Closing the live top of an eight-cell battery module, this cover lets air and vent gas rise and parts the terminals; 48,000 a year. From the module's middle at the shelf's front edge (x right, y back, z up), the case's side rims reach x ±105.7 with undersides at z 135.5, its rear wall ends at y 421, its front face is at y −14, and a seat at z 133.8 surrounds M5 threads at x 0, y 9 and 407, the front one inside a collar of 15 mm bore up to z 142.8; the cells, every 48 mm from y 40 to 376, have 30 × 12 mm vents at x 0. Bars 40 mm wide leave at x 30 (top z 139.5) and x 80 (top z 151) and with links reach y −24, their bolts' heads y −31.3, a 2.4 mm barrier on the case's front parts them at x 55 from z 96 to 129 and out to y −39, a cap leaves room to y −40 and z 153, plugs need 12 mm passages at x −72 and −42 up to z 150, and the shelf above hangs to z 158.

Gas must get out where fingers must not get in. Over each cell I put two slots of 40 × 4 mm: together 316 mm², close to the 329 mm² of the cell's own vent. The lid is moulded in flame-retardant PC-ABS with 2 mm walls. Its top at z 155 clears the bar below by 2 mm and the shelf's lip above by 3 mm when the module slides out.

Six hooks reach 0.8 mm under the case's rims. A window in the roof over each hook lets the mould's steel form the catch, so the tool needs no slides. Two wells run down from the roof to the seat at z 133.8, so short M5 screws reach the threads and their heads stay sunk.

At the front, notches let out the bars and plugs. The two plug passages are 12.8 mm wide at their foot, and the draft narrows them to 12.1 mm at z 150. With 12 mm at the foot, only 11.3 mm would be left there for a plug that needs 12 mm. Between the bars, which are 10 mm apart, stands a fin 2.4 mm thick at its foot. It reaches 25 mm ahead of the front face, 15 mm past the links, and ends 1 mm above the higher bar.

CAD program (CadQuery, mm):

```python
"""Module lid. A fin on its front carries the barrier between the poles on, to above the end bars. Origin: at its lower edge, 130 above the shelf's front edge."""

import cadquery as cq

CLEAR = {3: 3.4, 4: 4.5, 5: 5.5, 6: 6.6, 8: 9, 10: 11, 12: 14}  # clearance holes
DRAFT, ROOT_R = 1, 0.8  # of mouldings: walls, ribs and bosses
CATCH_PLAY = 0.3
MODULE_W = 216
MODULE_H = 155
CELL_T = 45
CELL_H = 125
CELLS = 8
CELL_Z = 7
POLE_H = 2.5
SPACER_T = 3
PAD_GAP = 3.5
END_T = 12
END_FRONT = 2
END_PORT_IN = 7
CELL_PITCH = CELL_T + SPACER_T
CELL_TOP = CELL_Z + CELL_H
CELLS_Y = [END_FRONT + END_T + PAD_GAP + CELL_T / 2 + i * CELL_PITCH for i in range(CELLS)]
STACK_Y = (CELLS_Y[0] + CELLS_Y[-1]) / 2
STACK_L = 2 * (STACK_Y - END_FRONT)
ENDS_Y = [STACK_Y + s * (STACK_L / 2 - END_PORT_IN) for s in (-1, 1)]
WALL, TRAY_W, TRAY_L, TRAY_H, TRAY_BEAD = 2.5, 208.8, 421, 138, 1.3
LID_WALL, LID_Z, LID_HOOKS_Y, HOOK_W, BARB = 2, 130, (60, 210, 360), 12, 0.8
LID_REAR, HOOK_TIP, HOOK_CATCH = TRAY_L + LID_WALL + 0.5, TRAY_W / 2 + TRAY_BEAD - BARB, TRAY_H - WALL - LID_Z - CATCH_PLAY
LID_VENT, LID_VENT_DY = (40, 4), 5  # over the cells' vents
WELL_D, WELL_BOSS_D = 10.6, 14.2  # round the heads of the module's screws
FASCIA_D = 14
BARRIER_T, BARRIER_H, BARRIER_Z = 2.4, 25, (96, 152)  # longer than the bare bars, and over 7 higher than the bolts' heads
CELL_BAR_T = 3
END_BAR_T = 5
TERMINAL_W = 40
CARRIER_T = 1.8  # the poles stand 0.7 proud, so that the bars lie on them alone
CARRIER_TOP = CELL_TOP + CARRIER_T
CELL_BAR_Z = CELL_TOP + POLE_H
RETURN_Z = 146
MINUS_X = 30
PLUS_X = 80
CAP_X = (MINUS_X + PLUS_X) / 2
PCB_T = 1.6
CHAIN_PORTS_X = (-72, -42)  # Micro-Fit 1x2 sockets J1 and J2
TAB_STEP = (END_BAR_T - CELL_BAR_T) / 2  # the module board's top lies half way between those of the 3 mm bars that join cells and of the 5 mm end bars
MODULE_BOARD_Z = CELL_BAR_Z + CELL_BAR_T + TAB_STEP - PCB_T


def level(z):
    """Sketch in x, y; a positive amount goes up."""
    return cq.Workplane("XY", origin=(0, 0, z))


def front(y):
    """Sketch in x, z; a positive amount comes forward."""
    return cq.Workplane("XZ", origin=(0, y, 0))


def both(a):
    return (-a, a)


def grid(us, vs):
    return [(u, v) for u in us for v in vs]


def rectangles(points, w, h, r):
    return cq.Sketch().push(points).rect(w, h).reset().vertices().fillet(r)


def span(u0, u1, v0, v1, r):
    return rectangles([((u0 + u1) / 2, (v0 + v1) / 2)], u1 - u0, v1 - v0, r)


def edges_at(z):
    """Selects the edges that lie in one level plane."""
    return cq.selectors.BoxSelector((-MODULE_W, -MODULE_W, z - 0.01), (MODULE_W, 2 * TRAY_L, z + 0.01))


def lid_windows():
    """Over each hook, for the steel that forms its catch."""
    inner, outer = HOOK_TIP - 2, MODULE_W / 2 - LID_WALL + 0.3
    return rectangles(grid(both((inner + outer) / 2), LID_HOOKS_Y), outer - inner, HOOK_W + 3, ROOT_R)


def lid_notches():
    """For the two end bars and the two chain sockets: each with its place, width and height."""
    notches = [(MINUS_X, TERMINAL_W + 2, CELL_BAR_Z + END_BAR_T), (PLUS_X, TERMINAL_W + 2, RETURN_Z + END_BAR_T)]
    notches += [(port_x, 12.8, MODULE_BOARD_Z + 13) for port_x in CHAIN_PORTS_X]  # the draft leaves a plug its 12 at the top
    return [(notch_x, w, top + 0.5 - LID_Z) for notch_x, w, top in notches]


x, h, ports = MODULE_W / 2, MODULE_H - LID_Z, grid([0], ENDS_Y)
under, seat = h - LID_WALL, CARRIER_TOP - LID_Z
hook = [(x - 1, 0.5), (x - LID_WALL, 0.5), (HOOK_TIP, HOOK_CATCH - 1), (HOOK_TIP, HOOK_CATCH), (x - 1, HOOK_CATCH)]

lid = (
    level(0)
    .placeSketch(span(-x, x, -FASCIA_D, LID_REAR, 4))
    .extrude(h, taper=DRAFT)
    .edges(edges_at(h))
    .fillet(LID_WALL + ROOT_R)
)

# barrier, rounded where it meets the lid's front wall
barrier = (
    level(0)
    .placeSketch(span(CAP_X - BARRIER_T / 2, CAP_X + BARRIER_T / 2, -FASCIA_D - BARRIER_H, LID_WALL - FASCIA_D, ROOT_R))
    .extrude(BARRIER_Z[1] - LID_Z, taper=DRAFT)
)
barrier_roots = cq.selectors.BoxSelector((CAP_X - BARRIER_T, -FASCIA_D - 0.1, 9), (CAP_X + BARRIER_T, -FASCIA_D + 0.5, 13))
lid = lid.union(barrier).edges(barrier_roots).fillet(ROOT_R)

cavity = (
    level(0)
    .placeSketch(span(-x + LID_WALL, x - LID_WALL, LID_WALL - FASCIA_D, LID_REAR - LID_WALL, 4 - LID_WALL))
    .extrude(under, taper=DRAFT)
)
lid = lid.cut(cavity)

# screw wells
bosses = level(under).pushPoints(ports).circle(WELL_BOSS_D / 2).extrude(seat - under, taper=DRAFT)
lid = lid.union(bosses).edges(edges_at(under)).fillet(ROOT_R)
wells = level(h).pushPoints(ports).circle(WELL_D / 2).extrude(seat + WALL - h, taper=DRAFT)
lid = lid.cut(wells).edges(edges_at(seat + WALL)).fillet(ROOT_R / 4)
lid = lid.cut(level(0).pushPoints(ports).circle(CLEAR[5] / 2).extrude(h))

for s, y in grid((-1, 1), LID_HOOKS_Y):
    lid = lid.union(front(y).polyline([(s * u, v) for u, v in hook]).close().extrude(HOOK_W / 2, both=True))
lid = lid.cut(level(h).placeSketch(lid_windows()).extrude(HOOK_CATCH - h, taper=DRAFT))

for notch_x, w, height in lid_notches():
    lid = lid.cut(level(0).moveTo(notch_x, -FASCIA_D).rect(w, 8).extrude(height, taper=DRAFT))

vents = rectangles([(0, y + dy) for y, dy in grid(CELLS_Y, both(LID_VENT_DY))], *LID_VENT, 1.5)
lid = lid.cut(level(under).placeSketch(vents).extrude(LID_WALL))

result = lid
```
